A pair of these turns a water-filled stainless tube, 140 mm in diameter, that swings the jetting legs of a subsea trencher through 80°. The hydraulic cylinder's 25 mm pin lies 190 mm from the tube's axis, and its 34 mm wide eye sits between the pair. In use the cylinder pushes with 26.5 kN; if a leg snags, the pin parts at 68 kN, and the levers, which share the load equally, must survive that without bending. Eight are needed a year, for use in sea water and sand.

Each lever has to survive 34 kN when the pin parts. It is welded to a stainless tube, so it is 316 as well, laser-cut from 15 mm plate.

The foot is 110 mm wide and cut to the tube's 70 mm radius. It sits on the tube like a saddle, with about 127 mm of weld along each face. From there the sides taper straight to a 32 mm radius round the pin, following the bending moment.

At the tube's surface the arm is 120 mm and the plate 105 mm wide: 34,000 × 120 / (15 × 105² / 6) = 148 MPa, below the 205 MPa or so at which 316 yields. The cylinder's normal push gives 58 MPa.

The 25 mm hole is reamed through both levers together after welding, because two holes finished separately would not stay in line for one pin.

The part in CadQuery (millimetres):

```python
"""Jet lever."""

from math import sqrt
import cadquery as cq

EDGE_BREAK = 0.25  # brushed onto the cut edges that hands and hoses meet
MANIFOLD_D = 140
LEVER_R = 190
LEVER_T = 15
EYE_R = 32
RAM_PIN_D = 25


def tangent_point(point, radius, turn):
    """Where a line from the point touches a circle about the origin; turn is 1 anticlockwise from the point."""
    x, y = point
    along, across = radius**2 / (x * x + y * y), turn * radius * sqrt(x * x + y * y - radius**2) / (x * x + y * y)
    return (along * x - across * y, along * y + across * x)


foot = 55
heel = sqrt((MANIFOLD_D / 2) ** 2 - foot**2)
x, y = tangent_point((foot, 55 - LEVER_R), EYE_R, 1)

lever = (
    cq.Workplane("XY")
    .moveTo(foot, heel)
    .lineTo(foot, 55)
    .lineTo(x, y + LEVER_R)
    .threePointArc((0, LEVER_R + EYE_R), (-x, y + LEVER_R))
    .lineTo(-foot, 55)
    .lineTo(-foot, heel)
    .threePointArc((0, MANIFOLD_D / 2), (foot, heel))
    .close()
    .extrude(LEVER_T)
    .faces("|Z")
    .edges()
    .chamfer(EDGE_BREAK)
    .faces(">Z")
    .workplane(origin=(0, LEVER_R, LEVER_T))
    .hole(RAM_PIN_D)
)

result = lever
```
